This cover closes the top and flanks of a round floor-cleaning robot; positions run from its centre, x forward, y left, heights from the floor. It stands on six chassis posts, 62 mm high with 3.2 mm holes open from below, at (127, ±63), (41, ±66) and (-128, ±72), and meets the top of a front wall of 162 mm radius, 43 mm high, and under its flanks the chassis's ledge, 20 mm high. Two sensors on that wall pass through this cover up to 59 mm: the front sensor at 0 degrees, 47 mm wide, and the wall sensor at -73.7 degrees, 15 mm wide. A bumper that moves back 4 mm, and turns by up to 1.2 degrees on two pegs at y = ±42, covers everything ahead of x = 0; the dust bin fills the rear beyond ±130.6 degrees, up to 65 mm. On top lie a 300 mm disc, 1.5 mm thick, at 79 mm, a 50 x 18 mm key at x = 105, and a turret ring of 41 mm radius that slides 2 mm rearward. The scanner hangs from four points at 47 mm radius, 68.4 mm high. The key hangs from two screws at (95, 24) and (115, 24), 71.2 mm high, and the turret's light gate from one at (-16, -47), 72 mm high. The turret's return spring, 8 mm in diameter, bears on this cover at x = -68.7, 72.6 mm high. The bin lid's catch snaps in at x = -166, y = 12 to 18, and a rim glued on behind x = -7 hides the edge from 65 to 81 mm. Fan air leaves the left flank at 111 to 122 degrees, sound at 102. A hand may press with 100 N. Yearly need: 30,000.

One piece has to be skin, deck and scanner mount, so I mould it in ABS, which is tough and gives a good visible face. The deck is 2.2 mm thick. Against the 100 N hand it has nine radial ribs and two rings, 1.4 mm thick, which reach 3.6 mm below it. Six bosses hang down to the chassis posts and take screws from below, so none shows on top.

The disc lies in a recess 1.3 mm deep. The turret's hole has 41.3 mm radius and is 2 mm longer than wide, for the slide. Each flank ends at x = -7, which leaves the bumper 3 mm beyond its straight travel. Turned by 1.2 degrees with one peg at its end stop, the bumper's end comes back 4 + (173 - 42) x sin 1.2° = 6.7 mm, which still leaves 0.3 mm.

Five grooves, 2.4 mm wide and 0.6 deep, run along both flanks. On the left, slots 2 mm high open through them for the air, about 30 x 2 x 5 = 300 mm², and eight small holes for the speaker. One slide on each side forms them. The opening for the front wall leans 3 degrees, so that the mould halves shut there without a slide.

CAD program (FreeCAD, mm):

```python
"""Upper shell."""

import math

import FreeCAD as App
import Part
from FreeCAD import Vector

WALL = 2.2
RIB = 1.4
DRAFT = 0.6
SHUT_DRAFT = 3
CORNER_R = 1.1
BIG_BOSS = 6.4
BIG_PILOT = 2.3
SMALL_BOSS = 5.2
SMALL_PILOT = 1.7
FLANK_R, FLANK_LEAN = 173.4, 0.0125
SILL_Z = 20
SPLIT_Z = 43
RIM_Z = 65
DECK_Z = 79
DRUM_R = 162
PLATE_R = 150
RING_R = 155.5
SHELL_END_X, BIN_ANGLE = -7, 130.6
GROOVE_Z, GROOVE_W, GROOVE_ANGLES = [34 + 5.75 * k for k in range(5)], 2.4, (95.5, 128)
VENT_ANGLES = (111.5, 122.5)
SPEAKER_ANGLE = 102
EYE_ANGLE = -73.7
TURRET_RING_R = 41
TURRET_FOOT_Z = 68.5
TURRET_TRAVEL = 2
TURRET_SPRING_X = -41.3
TURRET_GATE = (-16, -47, 72)
KEY_X, KEY_PITCH, KEY_R, KEY_FOOT_Z = 105, 32, 9, 70
KEY_SCREWS = [(KEY_X - 10, 24), (KEY_X + 10, 24)]
TOWERS = [(x, side * y) for x, y in ((127, 63), (41, 66), (-128, 72)) for side in (-1, 1)]
BAY_TOP = 62
BIN_X = -58
SCANNER_SCREW_R = 47
BUMPER_SPRING_X = (135.6, 163)
DECK_RIB_ANGLES, DECK_RIB_RINGS, DECK_RIB_Z = (42, 68, 120, 150, 180, 210, 240, 292, 318), (60, 140), 73.2
ORIGIN, X_AXIS, Y_AXIS, Z_AXIS = Vector(0, 0, 0), Vector(1, 0, 0), Vector(0, 1, 0), Vector(0, 0, 1)


def upright(shape):
    """Stands a plan on the XZ plane; its z points to -y."""
    return shape.rotated(ORIGIN, X_AXIS, 90)


def polar(r, angle, x=0, y=0):
    return x + r * math.cos(math.radians(angle)), y + r * math.sin(math.radians(angle))


def lean(z0, z1, draft):
    return abs(z1 - z0) * math.tan(math.radians(draft))


def flank(z):
    """The radius of the robot's white flank at a height."""
    return FLANK_R - (z - SILL_Z) * FLANK_LEAN


def outline(corners, inset=0.0):
    """A closed line through corners (x, y) or (x, y, radius), moved inward by inset."""
    points = [Vector(c[0], c[1], 0) for c in corners]
    sense = math.copysign(1, sum(a.cross(b).z for a, b in zip(points, points[1:] + points[:1])))
    bends = []
    for k, (point, corner) in enumerate(zip(points, corners)):
        u = (point - points[k - 1]).normalize()
        v = (points[(k + 1) % len(points)] - point).normalize()
        point = point + Vector(-u.y - v.y, u.x + v.x, 0) * (sense * inset / (1 + u.dot(v)))
        if len(corner) < 3 or not corner[2]:
            bends.append([point])
            continue
        turn = math.atan2(u.cross(v).z, u.dot(v))
        radius = max(corner[2] - inset * sense * math.copysign(1, turn), 0.1)
        leg = radius * math.tan(abs(turn) / 2)
        middle = point + (v - u).normalize() * (radius * (1 / math.cos(turn / 2) - 1))
        bends.append([point - u * leg, middle, point + v * leg])
    edges = []
    for bend, following in zip(bends, bends[1:] + bends[:1]):
        if len(bend) == 3:
            edges.append(Part.Arc(*bend).toShape())
        edges.append(Part.LineSegment(bend[-1], following[0]).toShape())
    return Part.Wire(edges)


def lozenge(a, b, inset=0.0):
    """A closed line round two circles (x, y, radius), moved inward by inset."""
    way = math.degrees(math.atan2(b[1] - a[1], b[0] - a[0]))
    side = math.degrees(math.acos((a[2] - b[2]) / math.dist(a[:2], b[:2])))

    def on(circle, angle):
        x, y = polar(circle[2] - inset, way + angle, *circle[:2])
        return Vector(x, y, 0)

    return Part.Wire([Part.LineSegment(on(a, -side), on(b, -side)).toShape(),
                      Part.Arc(on(b, -side), on(b, 0), on(b, side)).toShape(),
                      Part.LineSegment(on(b, side), on(a, side)).toShape(),
                      Part.Arc(on(a, side), on(a, 180), on(a, -side)).toShape()])


def prism(corners, z0, z1, draft=DRAFT):
    """A prism on sharp corners from z0, where it has its size, to z1; it narrows by the draft on the way."""
    start = outline(corners).translated(Vector(0, 0, z0))
    end = outline(corners, lean(z0, z1, draft)).translated(Vector(0, 0, z1))
    faces = [Part.Face(start), Part.Face(end)]
    for a, b in zip(start.Edges, end.Edges):
        a0, a1 = [v.Point for v in a.Vertexes]
        b0, b1 = [v.Point for v in b.Vertexes]
        faces.append(Part.Face(Part.makePolygon([a0, a1, b1, b0, a0])))
    return Part.makeSolid(Part.makeShell(faces))


def oblong(a, b, z0, z1, inset=0.0):
    return Part.Face(lozenge(a, b, inset)).translated(Vector(0, 0, z0)).extrude(Vector(0, 0, z1 - z0))


def pad(x0, x1, y0, y1, z0, z1, draft=DRAFT):
    return prism([(x0, y0), (x1, y0), (x1, y1), (x0, y1)], z0, z1, draft)


def block(x0, x1, y0, y1, z0, z1):
    return Part.makeBox(x1 - x0, y1 - y0, z1 - z0, Vector(x0, y0, z0))


def rib(a, b, z0, z1):
    """A rib from one point to another, RIB thick at its root z0."""
    angle = math.degrees(math.atan2(b[1] - a[1], b[0] - a[0]))
    straight = pad(0, math.dist(a, b), -RIB / 2, RIB / 2, z0, z1)
    return straight.rotated(ORIGIN, Z_AXIS, angle).translated(Vector(a[0], a[1], 0))


def boss(x, y, z0, z1, d, draft=DRAFT):
    return Part.makeCone(d / 2, d / 2 - lean(z0, z1, draft), abs(z1 - z0), Vector(x, y, z0), Vector(0, 0, z1 - z0))


def rod(x, y, z0, z1, d):
    return Part.makeCylinder(d / 2, z1 - z0, Vector(x, y, z0))


def turned(profile):
    """A profile of (radius, z) corners, revolved about z."""
    return upright(Part.Face(outline(profile))).revolve(ORIGIN, Z_AXIS, 360)


def cross_rod(x, z, y0, y1, d):
    return Part.makeCylinder(d / 2, y1 - y0, Vector(x, y0, z), Y_AXIS)


def both(*solids):
    """The features, and their mirror images on the other side."""
    return [*solids, *(s.mirror(ORIGIN, Y_AXIS) for s in solids)]


SHOULDER_Z, FLANGE_R, SHELL_SHUT_R = 75, 170.5, 173.2
SCANNER_SCREWS = [polar(SCANNER_SCREW_R, 45 + 90 * k) for k in range(4)]
KEY_ENDS = [(KEY_X + side * KEY_PITCH / 2, 0, KEY_R) for side in (-1, 1)]
TURRET_WAY = [(x, 0, TURRET_RING_R + 0.3) for x in (-TURRET_TRAVEL, 0)]
TURRET_SEAT_X = TURRET_SPRING_X - (BUMPER_SPRING_X[1] - BUMPER_SPRING_X[0])
SENSOR_NOTCHES = [(0, 24), (EYE_ANGLE, 8)]  # angle and half width of the front and the wall sensor


def flank_sector():
    """The left flank's share of the circle, from the bumper to the bin."""
    corners = [(SHELL_END_X, 100), (SHELL_END_X, 220), polar(260, BIN_ANGLE), polar(130, BIN_ANGLE)]
    return prism(corners, SILL_Z - 1, RIM_Z + 3)


def shell_skin():
    """The upper shell as a solid, carried down to the sill."""
    drum = turned([(0, SILL_Z), (DRUM_R + 0.25, SILL_Z), (DRUM_R - 0.35, SHOULDER_Z, CORNER_R + 2),
                   (RING_R + 0.1, SHOULDER_Z, CORNER_R), (RING_R, DECK_Z + 0.9), (RING_R - 0.5, DECK_Z + 1.3),
                   (PLATE_R + 0.3, DECK_Z + 1.3), (PLATE_R + 0.25, DECK_Z), (0, DECK_Z)])
    flange = turned([(0, SILL_Z), (FLANGE_R + 0.5, SILL_Z), (FLANGE_R, RIM_Z + 2), (DRUM_R - 0.1, RIM_Z + 2, CORNER_R),
                     (DRUM_R - 0.6, RIM_Z + 6), (0, RIM_Z + 6)])
    flange = flange.common(pad(-200, SHELL_END_X - 0.3, -200, 200, SILL_Z - 1, SHOULDER_Z))
    skirt = turned([(0, SILL_Z), (flank(SILL_Z), SILL_Z), (flank(RIM_Z), RIM_Z), (0, RIM_Z)]).common(flank_sector())
    return drum.multiFuse([flange, *both(skirt)]).removeSplitter()


def flank_x(angle):
    return polar(FLANK_R, angle)[0]


def flank_slot(z, start, end):
    """A slot in the left flank between two angles."""
    return upright(oblong((flank_x(start), z, GROOVE_W / 2), (flank_x(end), z, GROOVE_W / 2), -130, -180))


def shell_front_way():
    """Takes the chassis's front wall and the two sensors. Its faces lean, as the mould's halves shut on each other along them"""
    notches = [pad(150, 166, -half - 1.9, half + 1.9, SILL_Z, 59, draft=SHUT_DRAFT).rotated(ORIGIN, Z_AXIS, angle)
               for angle, half in SENSOR_NOTCHES]
    return boss(0, 0, SILL_Z, SPLIT_Z, 2 * (DRUM_R + 1.6), SHUT_DRAFT).multiFuse(notches).removeSplitter()


def make_upper_shell():
    room = turned([(0, 10), (DRUM_R - 1.65, 10), (DRUM_R - 2.35, SHOULDER_Z - 2, CORNER_R), (RING_R - 2, SHOULDER_Z - 2),
                   (RING_R - 2.1, DECK_Z - WALL, CORNER_R), (0, DECK_Z - WALL)])
    rear_room = turned([(0, 10), (flank(10) - 2.1, 10), (flank(62) - 2.1, 62, 2), (168, RIM_Z, 2), (0, RIM_Z)])
    rear_room = rear_room.common(pad(-200, SHELL_END_X - 2.4, -200, 200, 9, 70))
    bin_way = prism([(-100, 0), polar(130, BIN_ANGLE), polar(260, BIN_ANGLE), (-260, 0)], SILL_Z - 1, RIM_Z, -DRAFT)
    bin_way = bin_way.common(block(-260, -100, -260, 260, 0, 70).cut(rod(0, 0, 0, 70, 300)))
    # the parting runs aslant over each flank's end; inside that line the end is bevelled, so that it draws from the core
    bevel = prism([(SHELL_SHUT_R + 2.5, 3), (SHELL_SHUT_R - 7.5, 3), (SHELL_SHUT_R - 7.5, -3), (SHELL_SHUT_R + 2.5, 1)], SILL_Z, RIM_Z)
    bevel = bevel.rotated(ORIGIN, Z_AXIS, BIN_ANGLE)
    bin_way = bin_way.fuse(bevel).removeSplitter()
    groove_layer = turned([(flank(30) - 0.6, 30), (180, 30), (180, 62), (flank(62) - 0.6, 62)])

    shell = shell_skin()
    shell = shell.cut([room, rear_room, *both(bin_way), shell_front_way()]).removeSplitter()
    shell = shell.cut([oblong(*TURRET_WAY, 70, 85), oblong(*KEY_ENDS, 70, 85, -0.4),
                       block(-168, -163.9, BIN_CATCH_Y[0] - 1.5, BIN_CATCH_Y[1] + 1, 64, 68)]).removeSplitter()
    deck = DECK_Z - 1
    shell = shell.multiFuse([
        *(rib(polar(DECK_RIB_RINGS[0], angle), polar(RING_R - 1, angle), deck, DECK_RIB_Z) for angle in DECK_RIB_ANGLES),
        *(boss(0, 0, deck, DECK_RIB_Z, 2 * r + RIB).cut(boss(0, 0, deck, DECK_RIB_Z, 2 * r - RIB, -DRAFT)) for r in DECK_RIB_RINGS),
    ]).removeSplitter()
    shell = shell.multiFuse([
        *(boss(x, y, deck, BAY_TOP, BIG_BOSS + 0.2) for x, y in TOWERS),
        *(boss(x, y, deck, TURRET_FOOT_Z - 0.1, BIG_BOSS) for x, y in SCANNER_SCREWS),
        *(rib((x, y - 5), (x, y + 5), deck, TURRET_FOOT_Z + 2.1) for x, y in SCANNER_SCREWS),
        boss(*TURRET_GATE[:2], deck, TURRET_GATE[2], SMALL_BOSS),
        pad(TURRET_SEAT_X - 1.8, -45, -5.8, 5.8, deck, TURRET_FOOT_Z + 0.5),
        *(boss(x, y, deck, KEY_FOOT_Z + 1.2, SMALL_BOSS) for x, y in KEY_SCREWS),
        *both(pad(-140, BIN_X - 2, 44, 45.6, deck, RIM_Z)),
    ]).removeSplitter()
    shell = shell.cut([
        *(rod(x, y, BAY_TOP, DECK_Z - 2, BIG_PILOT) for x, y in TOWERS),
        *(rod(x, y, TURRET_FOOT_Z - 1, DECK_Z - 1.4, BIG_PILOT) for x, y in SCANNER_SCREWS),
        rod(*TURRET_GATE[:2], 70, DECK_Z - 1.4, SMALL_PILOT),
        pad(TURRET_SEAT_X - 0.05, -44, -4.3, 4.3, TURRET_FOOT_Z, DECK_Z - WALL),
        *(rod(x, y, KEY_FOOT_Z, DECK_Z - 1.4, SMALL_PILOT) for x, y in KEY_SCREWS),
    ]).removeSplitter()
    # five grooves on each flank; on the left, exhaust slots and speaker holes open through them
    shell = shell.cut(both(*(flank_slot(z, *GROOVE_ANGLES).common(groove_layer) for z in GROOVE_Z))).removeSplitter()
    return shell.cut(shell_vents()).removeSplitter()


def shell_vents():
    slots = [block(flank_x(VENT_ANGLES[1]), flank_x(VENT_ANGLES[0]), 135, 180, z - 1, z + 1) for z in GROOVE_Z]
    holes = [cross_rod(flank_x(SPEAKER_ANGLE) + 4 * k - 6, z, 160, 180, 2) for k in range(4) for z in GROOVE_Z[1:3]]
    return [s.cut(rod(0, 0, 0, 80, 2 * 169.5)) for s in slots + holes]


BIN_CATCH_Y = (12, 18)

result = make_upper_shell()
Part.show(result)
```
